Between the wiring space in an incubator's base and the 50 mm foam slab under its chamber, a floor is needed that carries the slab, only 0.13 kg. With x from the cabinet's middle and y from its front face, it rests on two ledges of the base from x 287 to 309 on either side, with M4 threads at x ±295, y 60, 320 and 582, behind a front frame that ends at y 1.5 and between side panels at x ±309. Hinge strips welded inside the frame reach in to x ±302.5 from y 4 to 22, 3 mm above the ledges. Along y 582 the foot of the rear partition stands on it and brings down half of the chamber's 30 kg of dishes and water, about 150 N, besides the chamber's own weight; leads and hoses rise behind it, over a rubber edge trim, in front of the rear cover at y 650, and 2,000 are needed a year.

A flat plate does this job, since the slab weighs next to nothing and the partition's load passes straight down into the ledges. I use 1 mm galvanised sheet, laser cut with no bends. It is hidden inside the cabinet, so the zinc serves without paint.

The plate is 612 mm wide. That lays 19 mm on each ledge and leaves 3 mm to each side panel. The hinge strips overhang its front corners by 3.5 mm, so the plate slides in from the rear, with 2 mm to spare beneath them. Its front edge stays 2.5 mm behind the frame.

It is 590 mm deep and ends at y 594. The 56 mm left to the rear cover is the way up for leads and hoses.

Six 4.5 mm holes match the base's threads. The rear two also serve the partition's foot, so one screw on each side clamps foot, deck and ledge together.

CAD program (CadQuery, mm):

```python
"""Deck. The origin is the middle of its underside, at y 299 from the cabinet's front face."""

import cadquery as cq

WIDTH = 620
SHEET = 1
SIDE = WIDTH / 2
INNER = SIDE - SHEET
DECK_Y = 299
DECK_L = 590
PARTITION_Y = 570
DECK_SCREWS = [(x, y) for y in (60, 320) for x in (-295, 295)]
PARTITION_SCREWS = [(x, PARTITION_Y + 12) for x, y in DECK_SCREWS[:2]]

w = 2 * INNER - 6
h = DECK_L
t = SHEET
r = 2
places = [(x, y - DECK_Y) for x, y in DECK_SCREWS + PARTITION_SCREWS]
d = 4.5

result = (
    cq.Workplane("XY")
    .box(w, h, t, centered=(True, True, False))
    .edges("|Z")
    .fillet(r)
    .faces(">Z")
    .workplane(origin=(0, 0, t))
    .pushPoints(places)
    .hole(d)
)
```
